A robot's cables rise through its turning axis and must be held above it, so that they twist over a long free length. Please design the support. Datum is the column's deck, z = 0, with the turning axis at x = y = 0.

The deck has four M6 threads, 12 deep, at x = 102 and 146, y = 0 and 26. A cable liner's flange covers the deck out to a radius of 80 mm and is 8 mm high.

The support carries a standard cable clamp at z = 305. The clamp is 86 mm wide along x and 30 mm high. Its back lies flat at y = −33, and two M6 screws at x = ±33 hold it. The 46 mm bundle then runs exactly on the axis.

It bears the bundle's weight and its twist of half a turn either way. It stands inside the column, which is open at the rear to splashed water. We build 150 robots a year.

The clamp belongs on the axis, but the liner and the cables occupy the deck there. The foot must stand to one side and the leg must lean over.

One piece of 6 mm S235 does this, laser-cut and bent once. The foot starts at x = 88, 8 mm clear of the liner's flange, and has four 6.6 mm holes. The bend has an inside radius of 8 mm. It brings the leg's front face to y = −33, where the clamp needs its back.

The leg is 72 mm wide at the foot. It leans across to a head from x = −45 to 44, whose top is at z = 321, so the whole clamp is backed by plate. The corners of its outline are rounded. The twisting bundle hangs only 10 mm in front of the plate, and a cable that bulges would chafe on an edge left square from the laser. So all edges on the bundle's side are rounded to 1 mm, while the plate is still flat and before plating. The flat that this leaves on the head, from x = −44 to 43 and up to z = 320, still backs the whole clamp.

The clamp's M6 threads are tapped straight through the plate. Six turns are enough for a cable clamp and save loose nuts. Zinc plating protects the cut edges.

CAD program (CadQuery, mm):

```python
"""Cable mast."""

import math
import cadquery as cq

CLEAR = {3: 3.4, 4: 4.5, 5: 5.5, 6: 6.6, 8: 9, 10: 11, 12: 13.5, 16: 17.5, 24: 25}  # ISO 273

CLAMP_H = 33
CLAMP_PITCH = 66
MAST_T, MAST_BEND, MAST_H, MAST_X, MAST_TOE = 6, 8, 305, (88, 160), 38  # the cable mast holds the trunk on axis 1, so that it hangs and twists over 600 of straight length
MAST_CLAMP = [(-CLAMP_PITCH / 2, MAST_H), (CLAMP_PITCH / 2, MAST_H)]
MAST_SPOTS = [(102, 0), (146, 0), (102, 26), (146, 26)]
MAST_HEEL = MAST_BEND - CLAMP_H  # its bend starts at the heel
MAST_LEG = [(MAST_X[1], MAST_T + MAST_BEND, 0), (MAST_X[1], 45, 30), (44, MAST_H + 16, 10), (-45, MAST_H + 16, 6), (-45, MAST_H - 20, 20), (MAST_X[0], 45, 30), (MAST_X[0], MAST_T + MAST_BEND, 0)]

# foot and bend
bend_z = MAST_T + MAST_BEND
inner, outer = MAST_BEND * math.sqrt(0.5), bend_z * math.sqrt(0.5)
foot = (
    cq.Workplane("YZ", origin=(MAST_X[0], 0, 0))
    .moveTo(MAST_TOE, 0)
    .lineTo(MAST_TOE, MAST_T)
    .lineTo(MAST_HEEL, MAST_T)
    .threePointArc((MAST_HEEL - inner, bend_z - inner), (-CLAMP_H, bend_z))
    .lineTo(-CLAMP_H - MAST_T, bend_z)
    .threePointArc((MAST_HEEL - outer, bend_z - outer), (MAST_HEEL, 0))
    .close()
    .extrude(MAST_X[1] - MAST_X[0])
    .edges("|Z and >Y")
    .fillet(6)
)

# leg
leg = (
    cq.Workplane("XZ", origin=(0, -CLAMP_H, 0))
    .polyline([(x, z) for x, z, r in MAST_LEG])
    .close()
    .extrude(MAST_T)
)
for x, z, r in MAST_LEG:
    if r:
        leg = leg.edges(cq.selectors.NearestToPointSelector((x, -CLAMP_H - MAST_T / 2, z))).fillet(r)

mast = foot.union(leg)
mast = mast.edges(
    cq.selectors.BoxSelector((-50, -CLAMP_H - 0.1, bend_z + 1), (MAST_X[1] + 5, -CLAMP_H + 0.1, MAST_H + 20))
).fillet(1)  # spares the cables; it leaves out the line of the bend, and runs on round bend and foot

# screw holes in the foot, tapped holes for the clamp
screws = cq.Workplane("XY").pushPoints(MAST_SPOTS).circle(CLEAR[6] / 2).extrude(MAST_T)
clamp_holes = cq.Workplane("XZ", origin=(0, -CLAMP_H, 0)).pushPoints(MAST_CLAMP).circle(6 / 2).extrude(MAST_T)

result = mast.cut(screws).cut(clamp_holes)
```
